A sideways thruster turns our model submersible on the spot. It needs a propeller that pushes about equally well in both directions.

It runs in a tunnel of 18 mm bore, on a wet-running motor with a 1.5 mm plain shaft that stands 5 mm out of the rotor. Datum is the rotor's end face; the propeller seats there, and the tunnel is free for at least 10 mm beyond. The motor gives 0.004 N m at 10,000 rpm, with peaks of 0.006. We want about 1 N of thrust in fresh water. Five a year.

Running both ways rules out a cambered blade with one sharp edge. I give the blades a symmetrical section with both edges round, 1.1 thick at the root and 1.0 at the tip.

The diameter is 17, which leaves 0.5 mm to the tunnel. Four blades keep broad tips, about 6 mm of chord, because the duct stops flow around them. The pitch is a constant 16 mm: at 167 turns a second the screw advances 2.7 m/s, well above the boat's own motion. Thrust is to be tested.

The hub is 5 across and 5 long, using the whole shaft. Its bore is 1.6, for a bond. At peak torque the bond sees 6 N mm / 0.75 mm / 23.6 mm² = 0.34 MPa, so it needs no key.

Twisted blades this small suit a fine resin print, laid flat on the hub's face. I choose a tough grade.

The model, in build123d:

```python
"""Thruster propeller."""

from math import atan2, cos, pi, sin
from build123d import *

GLUE = 0.1
THRUSTER_MOTOR = dict(d=10.5, h=11, shaft=1.5, stud=5, holes=6.6, screw=1.6, flat=0)  # outrunner 0805
THRUSTER_PROP_D, THRUSTER_HUB, THRUSTER_BLADES, THRUSTER_PITCH, THRUSTER_T = 17, (5, 5), 4, 16, (1.1, 1)
LOW = (Align.CENTER, Align.CENTER, Align.MIN)
CORNER = (Align.MIN, Align.MIN, Align.MIN)
FAR = 1000  # beyond the boat


def block(xs, ys, zs, mode=Mode.ADD):
    """A box between two values along each axis."""
    with Locations((min(xs), min(ys), min(zs))):
        return Box(*(abs(b - a) for a, b in (xs, ys, zs)), align=CORNER, mode=mode)


def through(d, places):
    """Holes right through, along the local z of each place."""
    with Locations(*places):
        Cylinder(d / 2, FAR, mode=Mode.SUBTRACT)


d = THRUSTER_PROP_D
hub = THRUSTER_HUB
blades = THRUSTER_BLADES
pitch = THRUSTER_PITCH
bore = THRUSTER_MOTOR["shaft"] + GLUE
thick = THRUSTER_T
flat = 0

(hub_d, high), (root, tip) = hub, thick
with BuildPart() as blade:
    for r, thickness in ((hub_d / 2 - 1, root), (d / 4 + hub_d / 4, (root + tip) / 2), (d / 2 + 0.5, tip)):
        slope = atan2(pitch, 2 * pi * r)
        chord = min((high - 1) / sin(slope), 1.1 * r, 0.36 * d)
        with BuildSketch(Plane((r, 0, high / 2), x_dir=(0, cos(slope), sin(slope)), z_dir=(1, 0, 0))):
            SlotOverall(chord, thickness)
    loft()
    Cylinder(d / 2, FAR, mode=Mode.INTERSECT)
with BuildPart() as screw:
    Cylinder(hub_d / 2, high, align=LOW)
    with PolarLocations(0, blades):
        add(blade.part)
    through(bore, [(0, 0)])
    if flat:  # the shaft's flat drives it
        block((bore / 2 - flat, bore / 2), (-bore / 2, bore / 2), (0, high))

result = screw.part
```
